- Keeps parts at their distance on a 35 mm shaft in a robot's wrist. It is used at two places.
- Place one: between the inner rings of two 35 x 80 x 21 ball bearings, 46 mm apart.
- Place two: between the second bearing's inner ring and a 35 x 45 mm shim behind a mitre gear, also 46 mm.
- The gear's thrust, about 250 N at peak torque, passes through it.
- It turns with the shaft at up to 2,870 rpm. At place one, a fixed sleeve of 70 mm bore surrounds it.
- It must slide on by hand, over a ground shaft, and must not touch the bearings' outer rings.
- Greased and enclosed.
- 2,000 a year in total.

Length is what counts here: both places need 46 mm, so one piece serves both. The two end faces set the gear's position, and the shim takes up what tolerance is left.

The bore is 35.2 mm, which slides over the ground shaft and still keeps the ring nearly central at speed. Outside it is 44 mm, just within the shim, so it bears on the inner rings alone and stays 13 mm clear of the fixed sleeve.

The 4.4 mm wall leaves 423 mm² of end face between its chamfers, and 250 N on that is under 1 MPa. Plain C45 needs no hardening. It is turned from bar, with 0.5 mm chamfers so that no burr holds it off the bearing faces.

CAD program (build123d, mm):

```python
"""Mitre spacer."""

from collections import namedtuple
from build123d import *

ACROSS = Plane(origin=(0, 0, 0), x_dir=(0, 0, 1), z_dir=(1, 0, 0)).location  # swaps x and z
HERE = Location()
Round = namedtuple("Round", "outside inside", defaults=[()])  # rows (d, z0, z1), or (d0, d1, z0, z1) for a cone
LEAD_IN = 0.5


def up(z):
    return Pos(0, 0, z)


def slab(sketch, z0, z1, at=HERE, mode=Mode.ADD):
    extrude(at * up(z0) * sketch, z1 - z0, dir=at.z_axis.direction, mode=mode)


def figure(points):
    """A polygon; a third number rounds that corner."""
    with BuildSketch() as outline:
        with BuildLine():
            Polyline(*[p[:2] for p in points], close=True)
        make_face()
        for x, y, r in [p for p in points if len(p) == 3]:
            fillet(outline.vertices().sort_by_distance((x, y, 0))[0], r)
    return outline.sketch


def spun(points, at=HERE, mode=Mode.ADD):
    """Revolves a half section (r, z)."""
    revolve(at * Plane.XZ.location * figure(points), at.z_axis, mode=mode)


def contour(rows, side):
    """Points (d, z) along turned steps, outside (1) or inside (-1), with a lead-in at each proud edge."""
    rows = [row if len(row) == 4 else (row[0], *row) for row in rows]
    points = []
    for k, (d0, d1, z0, z1) in enumerate(rows):
        plain = d0 == d1 > 0 and z1 - z0 > 2 * LEAD_IN
        first = plain and (k == 0 or side * (d0 - rows[k - 1][1]) > 3.5)
        last = plain and (k == len(rows) - 1 or side * (d1 - rows[k + 1][0]) > 3.5)
        points += [(d0 - side * 2 * LEAD_IN, z0), (d0, z0 + LEAD_IN)] if first else [(d0, z0)]
        points += [(d1, z1 - LEAD_IN), (d1 - side * 2 * LEAD_IN, z1)] if last else [(d1, z1)]
    return list(dict.fromkeys(points))


def turned(shape, at=HERE):
    outside = contour(shape.outside, 1)
    inside = contour(shape.inside, -1) or [(0, outside[0][1]), (0, outside[-1][1])]
    spun([(d / 2, z) for d, z in outside + inside[::-1]], at)


def drill(bores):
    tools = [Solid.make_cone(0, b.d / 2, b.d / 2).moved(b.at * up(-b.d / 2)) if b.kind == "sink" else Solid.make_cylinder(b.d / 2, b.depth).moved(b.at * up(-b.depth)) for b in bores]
    tools += [Solid.make_cone(0, b.d / 2, 0.3 * b.d).moved(b.at * up(-b.depth - 0.3 * b.d)) for b in bores if b.kind == "recess"]
    if tools:
        add(tools, mode=Mode.SUBTRACT)


def key_shape(key, d, z, mode=Mode.SUBTRACT):
    """A round-ended key, or its seat, on the +x side of a shaft."""
    with BuildSketch() as outline:
        SlotOverall(key.length, key.width)
    slab(outline.sketch, d / 2 - key.sunk, d / 2 - key.sunk + key.height, up(z) * ACROSS, mode)


MITRE_SPACER = Round([(44, 0, 46)], [(35.2, 0, 46)])  # one between the neck bearings, one behind the mitre gear
shape = MITRE_SPACER
holes = ()
keyseats = ()

with BuildPart() as piece:
    turned(shape)
    drill(holes)
    for seat in keyseats:
        key_shape(*seat)

result = piece.part
```
